- Three battery packs stand side by side in a sheet-metal box on a petrol drone. This part keeps their feet from knocking against each other and the box.
- Datum: the middle of the box's floor, x lengthwise.
- Box inside: 108 mm along x, 106 mm along y.
- Packs: each 100 mm long and 87 mm high, centred on x = 0. Two are 30 mm wide, at y = ±35; one is 26 mm wide, at y = 0. The heaviest weighs 0.54 kg; allow 3 g sideways.
- Each pack drops onto a plug in the floor. The plugs' 20 mm flanges lie wholly under their packs and must stay free.
- Also on the floor: the heads of the camera's two M3 screws, 5.7 mm across and 1.65 mm high, at x = -34, y = ±16.5. The box drains through an opening at the foot of each corner.
- Packs are changed often, from above, by hand.
- Engine vibration, petrol vapour, some damp. 60 a year.

The packs need soft walls at their feet and nothing beneath them, because the plugs are there. One foam frame with three openings does that, and it can't be put together wrongly as loose strips could.

I cut it from 10 mm closed-cell nitrile foam, which bears petrol and doesn't soak up water. The outline is 108 x 106 mm, the full inside of the box, with 3 mm corners, and it is glued to the floor.

The openings are exactly the packs' size, so the packs sit without play. That leaves 7 mm ribs between the packs, 4 mm at their ends and 3 mm at the outer sides. At 3 g sideways, the heaviest pack presses with 16 N on 936 mm² of rib, recesses deducted, which is 0.017 MPa.

With a flat underside, the ribs would lie on the camera's screw heads, which would lift them by 1.65 mm, and the closed openings could hold water 10 mm deep round the plugs, cut off from the drains. So the underside has recesses 4 mm high, kept free of glue: 8 mm long across both ribs at x = ±34, so that it fits either way round, and under the full 4 mm width of both ends, from corner to corner. The first clear the heads; the others join all three openings to the drains, even with the packs in. The frame must be glued in with its recesses down.

At 10 mm high, the frame guides only the foot of each pack, so the packs still lift out easily.

CAD program (FreeCAD, mm):

```python
"""Battery spacer."""

import FreeCAD as App
import Part
from FreeCAD import Vector

SIDES = (1, -1)
SHEET_T = 2
TRAY_W = 15
TRAY_Y = 62.5
BOX_L = 112
BOX_W = 2 * TRAY_Y - TRAY_W
PACKS = {"battery A": (35, 30), "battery B": (-35, 30), "starter feed": (0, 26)}  # y and width
PACK_L = 100
SPACER_T = 10
SPACER_RECESS_H = 4  # in its underside, for the camera's screw heads and for the drains
SPACER_RECESS_X, SPACER_RECESS_L = 34, 8  # over the screw heads, whichever way round it lies


def block(length, width, height, x=0, y=0):
    return Part.makeBox(length, width, height, Vector(x - length / 2, y - width / 2, 0))


def make_battery_spacer():
    """A foam comb that keeps the three packs apart"""
    spacer = block(BOX_L - 2 * SHEET_T, BOX_W - 2 * SHEET_T, SPACER_T)
    corners = [e for e in spacer.Edges if e.BoundBox.ZLength > SPACER_T / 2]
    spacer = spacer.makeFillet(3, corners)
    for y, width in PACKS.values():
        spacer = spacer.cut(block(PACK_L, width, SPACER_T, 0, y))
    # recesses in the underside
    for s in SIDES:
        # across both ribs, over the screw heads
        spacer = spacer.cut(block(SPACER_RECESS_L, 2 * PACKS["battery A"][0], SPACER_RECESS_H, s * SPACER_RECESS_X))
        # under both ends, from the openings to the corner drains
        spacer = spacer.cut(block(BOX_L - PACK_L, BOX_W, SPACER_RECESS_H, s * BOX_L / 2))
    return spacer.removeSplitter()


result = make_battery_spacer()
Part.show(result)
```
